On a torch slide, a small steel pinion shaft turns by hand in a housing of cast A356 aluminium. This bush is its outer bearing, and it also keeps the pinion from coming out. We need 1,200 a year, two per machine.

Measured along the shaft from the middle of the teeth: the teeth end at 5 mm and have a 16.4 mm tip diameter. The housing bore is 17 mm, open at the face at 14 mm; the housing is 24 mm outside. The knob's underside is at 15.7 mm and must not rub. The shaft is 7.94 mm in diameter. A second bearing sits 7.4 mm beyond the teeth's middle on the far side. The 17 mm bore ends on that side at 5.3 mm, 0.3 mm past the teeth. One of each machine's two shafts stands upright with its knob on top. The pinion pushes sideways with at most 150 N. Oil is rare and dust is common.

Brass runs against steel with little oil and turns quickly, so C360 bar is the choice. Press seat and bore are cut in one chucking, which keeps the shaft concentric with the housing.

The bush runs from 5.3 to 15.2 mm. That leaves 0.3 mm to the teeth and 0.5 mm to the knob, and gives 9.9 mm of bearing. Its share of the 150 N is about 63 N, or 63 / (8 × 9.9) = 0.8 MPa.

The knob needs that 0.5 mm. The shaft can slide in by 0.3 mm before its teeth meet the bore's floor, so 0.2 mm stays free at worst. A collar of 1.5 mm instead of 1.2 mm would leave only 0.2 mm to begin with: the knob would land on the collar first, and on the upright shaft it would rest there and rub.

The seat is 17.03 mm, with a tapered lead so that it starts straight. In the 17 mm bore, 0.03 mm of interference gives about 30 MPa of pressure and 90 MPa of hoop stress in the housing's 3.5 mm wall. A 17.05 mm seat would be a heavy press: its 50 MPa of pressure and 150 MPa of hoop stress would bring even heat-treated A356 to about its yield. As cast, A356 is near its yield at 90 MPa already, so the housing's designer is asked for castings heat-treated to T6. A 19 mm collar, 1.2 mm thick, stops the bush at the housing face, so the gap to the teeth comes right without measuring.

CAD program (CadQuery, mm):

```python
"""Trim bush."""

import cadquery as cq

TRIM_W = 10
TRIM_SHAFT = 8
TRIM_BORE = 17
TRIM_MOUTH = 14
KNOB_AT = 15.7

TRIM_BUSH = [(TRIM_SHAFT / 2, TRIM_W / 2 + 0.3), (TRIM_BORE / 2 - 0.4, TRIM_W / 2 + 0.3), (TRIM_BORE / 2 + 0.015, TRIM_W / 2 + 1.1), (TRIM_BORE / 2 + 0.015, TRIM_MOUTH), (9.5, TRIM_MOUTH),
             (9.5, KNOB_AT - 0.5), (TRIM_SHAFT / 2, KNOB_AT - 0.5)]  # the knob comes 0.3 nearer when the shaft slides in

result = cq.Workplane("XZ").polyline(TRIM_BUSH).close().revolve(360, (0, 0, 0), (0, 1, 0))
```
